Hotel guests take their order from a powered drawer. This part forms its floor and sides. Two separate flat ends, made to fit its section, close it front and rear.

Datum: midway across the drawer at its underside, 160 behind the front panel's seat, front −y, millimetres.

- At least 15 litres, for 10 kg of goods, drinks included. A spill must stay inside.
- It rests on two slide rails at x ±100, with M4 threads at y −115 and 30.
- Between the rails it passes over a fixed belt idler, whose top is 2.3 below the datum.
- The drawer's front panel mounts at y −160. A tie plate that stays on the rails begins at y 157.
- It passes an opening 302 wide, whose top edge is 223 above the datum.
- With the drawer open 260 mm, the fixings must be reachable from inside, so that it can be lifted out and washed.
- Hands touch the upper edges.
- Two a robot, 2,000 a year, with as little welding as possible.

A spill must stay in, so every open corner has to be sealed. Folding floor and sides from one sheet leaves only the two ends to weld, each along three edges. Aluminium 5052 bends and welds well, and powder coating after welding makes it easy to wash.

The channel is 294 mm wide, which leaves 4 mm a side in the opening, and 213 mm high, 10 mm under its top edge. It runs from y −160 to 155, just short of the tie plate. With its ends in, it holds about 19 litres.

Sheet 1.5 mm thick is enough. Spread over the floor between rails 200 mm apart, 98 N makes 98 × 200 / 8 = 2,450 N mm on 118 mm³, or 21 MPa. Spread so, it bends the floor by 5 × 98 × 200³ / (384 × 70,000 × 88.6) = 1.6 mm, even without the help of the welded ends, and the floor stays clear of the idler 2.3 mm below. On 1.2 mm sheet the same sum gives 3.2 mm, and the floor would depend on the welded ends to keep it off the idler.

Four 4.5 mm holes over the rails are the only ones in this piece, and take sealing washers. The upper edges are plain and are brushed round by hand.

The model, in build123d:

```python
"""Drawer box."""

from build123d import *

SLIDE_X = 100
RAIL_SCREW_Y = (-115, 30)
BOX_T, BOX_HALF, BOX_Y, BOX_HEIGHT = 1.5, 147, (-160, 155), 213
CLEAR = {3: 3.4, 4: 4.5, 5: 5.5, 6: 6.6, 8: 9}
X = Vector(1, 0, 0)
Z = Vector(0, 0, 1)


def flange(root, out, up, width, height, t, r=0):
    """A right-angle bend of inside radius t, and its leg. root: the middle of the sheet's edge on the inside of the bend; height counts from there."""
    out, up = Vector(out), Vector(up)
    with BuildPart() as leg:
        with BuildSketch(Plane(root, x_dir=out, z_dir=out.cross(up))):
            with Locations((0, t)):
                Circle(2 * t)
                Circle(t, mode=Mode.SUBTRACT)
                Rectangle(2 * t, 2 * t, align=(Align.MIN, Align.MAX), mode=Mode.INTERSECT)
        extrude(amount=width / 2, both=True)
        if height > t:
            with BuildSketch(Plane(Vector(root) + (out + up) * t, x_dir=up.cross(out), z_dir=out)) as face:
                Rectangle(width, height - t, align=(Align.CENTER, Align.MIN))
                if r:
                    fillet(face.vertices().group_by(Axis.Y)[-1], r)
            extrude(amount=t)
    return leg.part


def holes(d, points):
    """Round holes in the open sketch."""
    with Locations(*points):
        Circle(d / 2, mode=Mode.SUBTRACT)


RAIL_SCREWS = [(side * SLIDE_X, y) for side in (-1, 1) for y in RAIL_SCREW_Y]

t, half = BOX_T, BOX_HALF - 2 * BOX_T
middle, depth = sum(BOX_Y) / 2, BOX_Y[1] - BOX_Y[0]
with BuildPart() as box:
    with BuildSketch():
        with Locations((0, middle)):
            Rectangle(2 * half, depth)
        holes(CLEAR[4], RAIL_SCREWS)
    extrude(amount=t)
    add([flange((side * half, middle, t), X * side, Z, depth, BOX_HEIGHT - t, t) for side in (-1, 1)])

result = box.part
```
